- Front half of the cover on a robot's left forearm, 50 a year.
- Datum: where the wrist's bending axis (x, outward) crosses the forearm's axis (z, up); y rearward, mm.
- Arm bracket inside: a leg at x 24 to 31 (17 to 31 above z 27), 36 wide with a round end 38 across, and with four screw heads to x 32.7 at the wrist, at y and z ±9.9.
- Wrist drive: 50 across on the x axis, ends at x 23. Its cap, at x −32 to −38, sweeps radius 26, and the hand bends 90 degrees both ways. Bent fully forward, the cap on the hand's own bracket comes up to z 33.5, from y −32 forward.
- Rear half: meets this one at y = 4. Two 2.2 mm tapping screws come from it at x −20, z 56 and 96.
- Upper cover: ends at z 133.5, 76 wide and 72 deep. The forearm turns 113 degrees each way against it.
- Light knocks, indoors; painted.

The hand has to bend fully, yet the bracket beside the wrist should stay hidden. So the shell ends at z 36 across most of its width, 10 clear of the turning drive and its cap, and 2.5 above the cap on the hand's bracket when the hand is bent fully forward. Only outside x 21.5 does a tongue run on down, to z −31, over the bracket's leg. It laps the drive's end by 1.5 and clears it by 0.9. Its inside rounds in below the axis, and a plain wall would pass the lower screw head at y −9.9 by barely 0.1. Powder printing strays by about 0.3, so many shells would sit on the head and gape at the seam. The inside therefore has a pocket 8 across round y −9.9, z −9.9, cut out to x 33.2: with the head ending at x 32.7, that gives it 0.5 of room, and it leaves 1.7 of wall. The rear half is as close to the other lower head, and its designer is asked for the same pocket round y 9.9.

The upper edge is at z 132.5, 1 below the neighbouring cover, and has the same outline, so the seam looks even when the arm hangs straight.

PA12 is powder-printed with a 2.5 wall and painted. That needs no mould for a left-hand part made 50 times a year.

Two bosses, 7.6 across, take the screws in 1.74 pilots, 12 deep. Both sit on the inner side, and the screws enter from behind. The outer edge has no screw of its own, which is acceptable for a light cover.

CAD program (FreeCAD, mm):

```python
"""Forearm front shell left. Here z = 0 is the shoulder's centre: the brief's datum lies at z = WRIST, 476 below it."""

import math
import FreeCAD as App
import Part
from FreeCAD import Vector

FORE_SEAM = -343
WRIST = -476
BACK = Vector(0, 1, 0)
WALL = 2.5
FOREARM_ROWS = [(-508, 36, -30, 30, 4), (-476, 36, -30, 30, 4), (-440, 36, -32, 32, 3.4), (-390, 37, -35, 35, 2.8), (FORE_SEAM - 0.5, 38, -36, 36, 2.6)]
ARM_SPLIT = 4
WRIST_FACE = 24
WRIST_SLOT = (-45, 21.5)


def between(rows, z):
    """The row at height z, on curves through the given rows that never overshoot them."""
    rates = [[(v - u) / (b[0] - a[0]) for u, v in zip(a, b)] for a, b in zip(rows, rows[1:])]
    slopes = [rates[0], *([2 * p * q / (p + q) if p * q > 0 else 0 for p, q in zip(a, b)] for a, b in zip(rates, rates[1:])), rates[-1]]
    k = max([i for i, r in enumerate(rows[:-1]) if r[0] <= z], default=0)
    h = rows[k + 1][0] - rows[k][0]
    t = (z - rows[k][0]) / h
    return [(1 + 2 * t) * (1 - t) ** 2 * a + t * (1 - t) ** 2 * h * p + t * t * (3 - 2 * t) * b + t * t * (t - 1) * h * q
            for a, b, p, q in zip(rows[k], rows[k + 1], slopes[k], slopes[k + 1])]


def spaced(values, gaps, count):
    """The first and last of values, and those between them that part the run of gaps into count equal steps."""
    run = [0]
    for gap in gaps:
        run.append(run[-1] + gap)
    inner = []
    for k in range(1, count):
        s = run[-1] * k / count
        i = max(j for j, r in enumerate(run) if r <= s)
        inner.append(values[i] + (values[i + 1] - values[i]) * ((s - run[i]) / (run[i + 1] - run[i])))
    return [values[0], *inner, values[-1]]


def spline(points, start, end):
    """A cubic spline through points at parameters 0, 1, 2..., with the given derivatives at its ends."""
    rates, shares = [start], [0]
    for a, b in zip(points, points[2:]):
        share = 1 / (4 - shares[-1])
        rates.append(((b - a) * 3 - rates[-1]) * share)
        shares.append(share)
    slopes = [end]
    for rate, share in zip(rates[::-1], shares[::-1]):
        slopes.append(rate - slopes[-1] * share)
    slopes = slopes[::-1]

    after = [p + m * (1 / 3) for p, m in zip(points, slopes)]
    before = [p - m * (1 / 3) for p, m in zip(points, slopes)]
    last = len(points) - 1
    poles = [points[0], after[0], *(after[i] * 2 - before[i + 1] for i in range(1, last)), before[last], points[last]]
    curve = Part.BSplineCurve()
    curve.buildFromPolesMultsKnots(poles, [4] + [1] * (last - 1) + [4], [float(k) for k in range(last + 1)], False, 3)
    return curve.toShape()


def section(z, half, y0, y1, n, closed):
    """A superellipse at height z; in a round end, closed runs from 0 to 1 toward the tip."""
    wide, edges = half * (1 - closed ** n) ** (1 / n), []
    across = [wide * math.cos(k * math.pi / 240) for k in range(241)]
    deep = [(y1 - y0) / 2 * math.sqrt(max(max(1 - abs(x / half) ** n, 0) ** (2 / n) - closed ** 2, 0)) for x in across]
    for way in (1, -1):
        fine = [Vector(x, (y0 + y1) / 2 + way * d * (0 < k < 240), z) for k, (x, d) in enumerate(zip(across[::way], deep[::way]))]
        gaps = [(b - a).Length for a, b in zip(fine, fine[1:])]
        step = min(sum(gaps) / 12, 1.5 * deep[120])
        edges.append(spline(spaced(fine, gaps, 12), Vector(0, way * step, 0), Vector(0, -way * step, 0)))
    return Part.Wire(edges)


def body(rows, wall, bottom, count):
    """A smooth solid through rows. bottom closes that end over so many mm, round about X. With wall: the room inside, which runs past the open end."""
    z0, z1 = rows[0][0], rows[-1][0]
    lo = z0 + bottom - 0.99 * (bottom - wall)
    hi = z1 + (1 if wall else 0)

    def row(z):
        here, below, above = (between(rows, z + d) for d in (0, -3, 3))
        sizes = [here[i] + way * wall * math.hypot(1, (above[i] - below[i]) / 6) for i, way in ((1, -1), (2, 1), (3, -1))]
        closed = max((z0 + bottom - z) / (bottom - wall), 0)
        return (z, *sizes, here[4], closed)

    fine = [row(lo + (hi - lo) * (1 - math.cos(k * math.pi / 160)) / 2) for k in range(161)]
    outline = [(r[0], r[1] * (1 - r[5] ** r[4]) ** (1 / r[4]), (r[3] - r[2]) / 2 * math.sqrt(1 - r[5] ** 2)) for r in fine]
    gaps = [math.dist(a, b) for a, b in zip(outline, outline[1:])]
    heights = spaced([r[0] for r in fine], gaps, count - 1)
    return Part.makeLoft([section(*row(z)) for z in heights], True, False, False, 8)


def forearm_skin(wall=0):
    return body(FOREARM_ROWS, wall, 32, 20)


def barrel(centre, way, r, start, end):
    return Part.makeCylinder(r, end - start, centre + way * start, way)


# ties draw the front half to the rear one
FOREARM_TIES = [Vector(-20, ARM_SPLIT, z) for z in (-380, -420)]
HEAD_POCKET = (-9.9, WRIST - 9.9), 8, 33.2  # room for the bracket's lower screw head: its middle (y, z), its diameter, and the x to which it is cut

# The shell, with its screw bosses and their pilot holes
bosses = [barrel(p, BACK, 3.8, -130, 130) for p in FOREARM_TIES]
pilots = [barrel(p, BACK, 0.87, -12, 0.5) for p in FOREARM_TIES]
room = forearm_skin(WALL).cut(bosses)
shell = forearm_skin().cut(room).cut(pilots)

# The slot at the wrist, with one round corner
x0, x1 = WRIST_SLOT
slot = Part.makeBox(x1 - x0, 100, 86, Vector(x0, -50, WRIST - 50))
corner = Vector(x1, 0, WRIST + 36)
slot = slot.makeFillet(4, [e for e in slot.Edges if e.CenterOfMass.distanceToPoint(corner) < 0.01])
shell = shell.cut(slot)

# The pocket only grazes the wall: its seam is turned to the open side
(y, z), d, x = HEAD_POCKET
middle = Vector(WRIST_FACE, y, z)
pocket = Part.makeCylinder(d / 2, x - WRIST_FACE, middle, Vector(1, 0, 0))
pocket.rotate(middle, Vector(1, 0, 0), -45)
shell = shell.cut(pocket)

# The front half
result = shell.common(Part.makeBox(800, ARM_SPLIT + 400, 2800, Vector(-400, -400, -900)))
Part.show(result)
```
